- Frame of a small screw lift. An autosampler has two: one raises vials, the other the needle.
- Datum: mounting face x 0, x forward; middle plane y 0; underside z 0.
- Two guide rods, 5 mm thick and 84 mm long, stand at x 19, y ±11.
- A motor on top drives a 6 mm screw at x 19, y 0, which ends at z 8. The motor has a 10 mm centring collar and 3.4 mm flange holes at y ±17.5.
- Sliders: one is 32 mm high and travels 40 mm, the other 18 mm and 54 mm. The frame ends both strokes. The sliders reach out in front and past one side.
- Mounting plates have 4.5 mm holes at y 0, z 14 and 34.
- Force along the screw: up to 20 N upward, from the needle's spring.
- Indoors. 3,000 a year.

Both sliders need the same clear height, 32 + 40 = 18 + 54 = 72 mm, so one frame serves both lifts and its arms are the end stops.

I chose a C section, 84 mm high and 32 mm deep, open in front and at the sides where the sliders reach out. It is extruded in 6063 and sawn into 44 mm lengths. The two arms are then one piece with the back, and each rod hole can be bored through both in line, which keeps the rods parallel.

The rods are pressed into 4.98 mm holes. The upper arm also has a 10.1 mm hole for the motor's collar and M3 threads for its flange; the back has two M4 threads.

All walls are 6 mm, which gives rods and threads their depth. Strength would ask for less: 20 N at 13 mm from the back gives 260 N mm, and 260 / (44 x 6² / 6) = 1 N/mm².

The model, in build123d:

```python
"""Lift frame. Here x points to the rear, so the arms reach from the mounting face at x = 0 toward -x."""

from build123d import *

FRAME_D, FRAME_W, FRAME_H, FRAME_T, FRAME_HOLES = 32, 44, 84, 6, (14, 34)
SPINDLE_X = -19
ROD_Y = 11
ROD_D = 5
EARS = [(0, -17.5), (0, 17.5)]
ADD, CUT = Mode.ADD, Mode.SUBTRACT


def at_x(x):
    return Plane.YZ.offset(x)


def at_y(y):
    return Plane.XZ.offset(-y)


def at_z(z):
    return Plane.XY.offset(z)


def drawn(sketch, plane, depth, taper=0, mode=ADD, cove=0):
    """Extrudes a sketch; its walls lean inward by taper, and cove rounds all corners beyond the sketch."""
    way = plane.z_dir * sum(plane.z_dir) * (1 if depth > 0 else -1)
    solids = extrude(sketch.sketch, abs(depth), dir=way, clean=False, mode=Mode.PRIVATE).solids()
    if taper:
        solids = [solid.draft(solid.faces().sort_by(Axis(plane.origin, way))[1:-1], Plane(origin=plane.origin, z_dir=way), taper) for solid in solids]
    if cove:
        solids = [solid.fillet(cove, solid.edges() - solid.edges().group_by(Axis(plane.origin, way))[0]) for solid in solids]
    return add(solids, mode=mode)


def boss(plane, d, depth, at=((0, 0),), taper=0, mode=ADD):
    with BuildSketch(plane) as sketch:
        with Locations(*at):
            Circle(d / 2)
    drawn(sketch, plane, depth, taper, mode)


def holes(*sizes, **more):
    boss(*sizes, mode=CUT, **more)


def prism(plane, points, depth, r=0, mode=ADD):
    with BuildSketch(plane) as sketch:
        Polygon(*points, align=None)
        if r:
            fillet(sketch.vertices(), r)
    drawn(sketch, plane, depth, mode=mode)


def spots(middle, offsets, *size, swap=False):
    return [(middle[0] + (b if swap else a), middle[1] + (a if swap else b), *size) for a, b in offsets]


RODS = [(SPINDLE_X, -ROD_Y), (SPINDLE_X, ROD_Y)]
FRAME_SECTION = [(0, 0), (0, FRAME_H), (-FRAME_D, FRAME_H), (-FRAME_D, FRAME_H - FRAME_T), (-FRAME_T, FRAME_H - FRAME_T), (-FRAME_T, FRAME_T),
                 (-FRAME_D, FRAME_T), (-FRAME_D, 0)]

with BuildPart() as frame:
    prism(at_y(-FRAME_W / 2), FRAME_SECTION, FRAME_W)
    holes(at_z(0), ROD_D - 0.02, FRAME_H, RODS)
    holes(at_z(FRAME_H), 10.1, -FRAME_T, [(SPINDLE_X, 0)])
    holes(at_z(FRAME_H), 3, -FRAME_T, spots((SPINDLE_X, 0), EARS))
    holes(at_x(0), 4, -FRAME_T, [(0, z) for z in FRAME_HOLES])

result = frame.part
```
